The fixed base of a robot's turning camera head stands on the deck. Measured from the pan axis and the deck's top: four M5 screws lie on a 110 mm square; a fixed spindle with a 26 mm pilot and a 52 mm flange sits 5 mm up, held from below by four M4 screws on a 43 mm circle; its leads come through a 26.4 mm hole in the deck. Round the spindle turns a 65 mm hub, from 12 mm up to a wider rotating flange 25 mm up, and a 65 x 80 x 8 shaft seal must run on it. A 100 N push on the head, 122 mm up, is the worst load. Water may drip on the deck, and none may reach spindle or leads. We build 60 a year.

The base must hold the spindle square, carry the seal and keep water out of the hole in the deck. I mill it from 6061, since seal seat, bore and screw face then come from one block.

A 5 mm plate, 124 mm square, takes the corner screws and the spindle. On it stands a 96 mm square boss, whose top lies 23 mm above the deck and leaves 2 mm under the rotating flange. The seal's 80 mm seat is 8 mm deep in its top, with 8 mm of wall at the thinnest place. Below it, a 70 mm bore clears the hub.

The push gives 12.2 N·m, or 111 N on each pair of screws 110 mm apart. Eight 3 mm gussets, two to a side, stiffen the plate and leave the corners free for screw heads and driver.

Underneath, a groove 2.7 x 1.55 mm holds a 2 mm O-ring. Its 65 mm mean diameter encloses the lead hole and all four countersunk M4 heads, so one ring seals them all.

The part in CadQuery (millimetres):

```python
"""Head foot."""

import math
import cadquery as cq

CLEAR = {3: 3.4, 4: 4.5, 5: 5.5, 6: 6.6}  # ISO 273 medium
SUNK_HEAD = 2.24  # ISO 10642, times the thread
FOOT_BOLT = 55
FOOT_SQ, FOOT_T, FOOT_BOSS, FOOT_H = 124, 5, 96, 23
GUSSET_AT, GUSSET_T, GUSSET_TOE, GUSSET_LAND, GUSSET_ANGLE = 22, 3, 59.5, 1.5, 30
FOOT_RING, FOOT_GROOVE, PAN_SEAL = (63, 2), (2.7, 1.55), (65, 80, 8)
SPINDLE_PILOT = 26
SPINDLE_CIRCLE = 43


def level(z):
    return cq.Workplane("XY", origin=(0, 0, z))


def gusset_root(edge):
    """The upright corners between the boss and its gussets."""
    x, y = abs(edge.Center().x), abs(edge.Center().y)
    return max(x, y) < FOOT_BOSS / 2 + 0.01 and min(x, y) < GUSSET_AT + GUSSET_T


b, toe, top = FOOT_BOSS / 2, GUSSET_TOE, FOOT_H
rise = (toe - b - GUSSET_LAND) / math.tan(math.radians(GUSSET_ANGLE))
slope = [(toe, FOOT_T), (b + GUSSET_LAND, FOOT_T + rise), (b + GUSSET_LAND, top)]
profile = slope + [(-u, v) for u, v in reversed(slope)]

# The boss with its eight gussets
foot = (
    level(FOOT_T)
    .rect(FOOT_BOSS, FOOT_BOSS)
    .extrude(top - FOOT_T)
    .edges("|Z")
    .fillet(12)
    .union(level(FOOT_T).rarray(1, 2 * GUSSET_AT, 1, 2).rect(2 * toe, GUSSET_T).extrude(top - FOOT_T))
    .union(level(FOOT_T).rarray(2 * GUSSET_AT, 1, 2, 1).rect(GUSSET_T, 2 * toe).extrude(top - FOOT_T))
    .edges("|Z")
    .filter(gusset_root)
    .fillet(3.5)
)
for plane in ("XZ", "YZ"):
    foot = foot.intersect(cq.Workplane(plane).polyline(profile).close().extrude(FOOT_SQ / 2, both=True))

plate = level(0).rect(FOOT_SQ, FOOT_SQ).extrude(FOOT_T).edges("|Z").fillet(7)
foot = foot.union(plate)

# Pan seal seat and bore, from the top
foot = foot.copyWorkplane(level(top)).cboreHole(PAN_SEAL[0] + 5, PAN_SEAL[1], PAN_SEAL[2], depth=top - FOOT_T)

# Holes and ring groove, from the underside
underside = cq.Workplane(cq.Plane(origin=(0, 0, 0), xDir=(1, 0, 0), normal=(0, 0, -1)))
ring = sum(FOOT_RING) / 2
foot = (
    foot.copyWorkplane(underside)
    .rect(2 * FOOT_BOLT, 2 * FOOT_BOLT, forConstruction=True)
    .vertices()
    .hole(CLEAR[5], FOOT_T)
    .copyWorkplane(underside)
    .hole(SPINDLE_PILOT, FOOT_T)
    .copyWorkplane(underside)
    .polarArray(SPINDLE_CIRCLE / 2, 45, 360, 4)
    .cskHole(CLEAR[4], SUNK_HEAD * 4, 90, depth=FOOT_T)
    .copyWorkplane(underside)
    .circle(ring + FOOT_GROOVE[0] / 2)
    .circle(ring - FOOT_GROOVE[0] / 2)
    .cutBlind(-FOOT_GROOVE[1])
)

result = foot
```
